- One sheet of a servo motor's stator stack, 52 mm long in all. Datum: the motor's axis.
- Outside: shrunk into an aluminium housing bored 120 H7. The joint must still grip at 90 °C, when the housing has outgrown the steel by 0.09 mm. An M4 set screw at the top also holds the stack.
- Inside: a ten-pole rotor, 71 mm across, turns at up to 3,000 rpm; the field alternates at 250 Hz.
- Winding: twelve coils, one round each tooth, 30 turns of wire 1.23 mm over its enamel, on 0.25 mm paper. A 3 mm needle winds them in the finished stack.
- End rings: each stands on two 2.9 mm pegs, 112 mm apart on the horizontal centre line. Their distance may stray by 0.3 mm.
- Peak torque 21.5 N m.
- 2,080,000 a year.

Two million sheets a year mean a progressive die. M400-50A in 0.5 mm suits 250 Hz at a moderate price, and 104 sheets make the stack.

The outside is 120.2 ±0.055 mm. Against the H7 bore that gives 0.11 to 0.26 mm of interference, so even the smallest sheet grips when the housing is hot. The 72 mm bore leaves 0.5 mm round the rotor.

Teeth are 10 mm wide and the slots leave a yoke of 5.6 mm at its thinnest, behind their middles. The slots open 4 mm between the shoes for the 3 mm needle. Two finished coils leave 4.6 mm between them, so the opening stays the narrowest place.

One peg gets a 3 mm hole and the other a radial slot of 3 x 3.8 mm, which takes up the pegs' stray. Both lie behind teeth, as does the 4.2 mm notch for the set screw, so none of them thins the yoke behind a slot.

The model, in build123d:

```python
"""Stator lamination."""

import math
from build123d import *

SLOTS, STATOR_D, STATOR_BORE, SHRINK = 12, 120, 72, 0.2
SHEET = 0.5
TOOTH_W, SHOE_BACK, SLOT_FLOOR, SLOT_OPENING, SLOT_R = 10, 38, 52.7, 4, 0.5
NOTCH_W, NOTCH_DEEP = 4.2, 1.5
PEG_R = 56
PEG_HOLE_D = 3
PEG_SLOT_L = 3.8  # one peg stands in a hole and the other in a slot, as their moulded distance strays by 0.3


def polar(radius, angle):
    return radius * math.cos(math.radians(angle)), radius * math.sin(math.radians(angle))


def outline(points, plane=Plane.XY):
    """A polygon; a third number rounds that corner."""
    with BuildSketch(plane) as shape:
        Polygon(*[p[:2] for p in points], align=None)
        for x, y, radius in (p for p in points if len(p) == 3):
            fillet(shape.vertices().sort_by_distance((x, y, 0))[0], radius)
    return shape.sketch


PEGS = [(PEG_R, 0), (-PEG_R, 0)]


def slot_outline(angle):
    """The slot between the tooth at this angle and the next: (x, y, corner radius)."""
    half = math.radians(180 / SLOTS)
    side = lambda u: (u, (u * math.sin(half) - SLOT_OPENING / 2) / math.cos(half))
    near = [(*side(STATOR_BORE / 2 - 4), SLOT_R), (*side(SHOE_BACK), SLOT_R), (SHOE_BACK, TOOTH_W / 2, SLOT_R), (SLOT_FLOOR, TOOTH_W / 2, SLOT_R)]
    turned = lambda x, y, r, a: (*polar(math.hypot(x, y), math.degrees(math.atan2(y, x)) + a), r)
    far = [turned(x, -y, r, angle + 360 / SLOTS) for x, y, r in reversed(near)]
    return [turned(*p, angle) for p in [*near, (SLOT_FLOOR, SLOT_FLOOR * math.tan(half), SLOT_R)]] + far


NOTCH = [(x * NOTCH_W / 2, STATOR_D / 2 + y, SLOT_R) for x, y in ((-1, -NOTCH_DEEP), (1, -NOTCH_DEEP), (1, 2), (-1, 2))]

with BuildPart() as lamination:
    with BuildSketch():
        Circle((STATOR_D + SHRINK) / 2)
        Circle(STATOR_BORE / 2, mode=Mode.SUBTRACT)
        with PolarLocations(0, SLOTS):
            add(outline(slot_outline(0)), mode=Mode.SUBTRACT)
        add(outline(NOTCH), mode=Mode.SUBTRACT)  # takes the set screw's tip
        with Locations(PEGS[0]):
            Circle(PEG_HOLE_D / 2, mode=Mode.SUBTRACT)
        with Locations(PEGS[1]):
            SlotOverall(PEG_SLOT_L, PEG_HOLE_D, mode=Mode.SUBTRACT)
    extrude(amount=SHEET)

result = lamination.part
```
